We need the foot that joins one side of a welded tower frame to the deck of a delivery robot. Two upright steel tubes, 25 mm square with a 2 mm wall, are welded on top of it, with their centres 139.5 mm apart. Take the point midway between them as datum.

The deck is a flat 6 mm aluminium plate with four tapped M6 holes around that point: 44 mm apart across the line of the tubes and 80 mm apart along it. A sideways push on the tower, about as much as tips the robot, pulls up with 200 N at each tube. The frame pulls a little out of true in welding and must still go onto the deck. Afterwards it is washed and oven-coated as one piece. 240 feet a year.

A flat plate does this, laser-cut from 5 mm S235, which welds to the tubes. It measures 64 × 180 mm. That leaves almost 8 mm beyond each tube at the ends and 19.5 mm beside it, so a fillet weld can run all round.

The pull bends the plate between tube and screws. At the line of the screws the lever is 69.75 − 40 = 29.75 mm, and two holes leave 49 mm of width: 200 × 29.75 / 204 = 29 MPa.

The screw holes are 7.5 mm for M6, which takes up what the welding pulls out of place. Under each tube an 8 mm hole lets wash water and hot air out of the upright. The plate is coated with the frame.

The model, in build123d:

```python
"""Frame foot."""

from build123d import *

BACK_Y = -160
WALL = 3
FIELD_DEPTH = 10
WIDE_M6 = 7.5  # in what is bent or welded
TUBE = 25
FRAME_YS = (-325, BACK_Y - FIELD_DEPTH - WALL - TUBE / 2)
FRAME_Y = sum(FRAME_YS) / 2
FOOT_T, FOOT_W, FOOT_L, FOOT_SCREWS = 5, 64, 180, (44, 80)
SIDES = (1, -1)


def grid(pitch, x=0, y=0):
    """The four corners of a screw pattern."""
    return [(x + a * pitch[0] / 2, y + b * pitch[1] / 2) for a in SIDES for b in SIDES]


with BuildPart() as foot:
    with BuildSketch():
        RectangleRounded(FOOT_W, FOOT_L, 6)
        with Locations(*grid(FOOT_SCREWS)):
            Circle(WIDE_M6 / 2, mode=Mode.SUBTRACT)
        with Locations(*[(0, y - FRAME_Y) for y in FRAME_YS]):
            Circle(4, mode=Mode.SUBTRACT)
    extrude(amount=FOOT_T)

result = foot.part
```
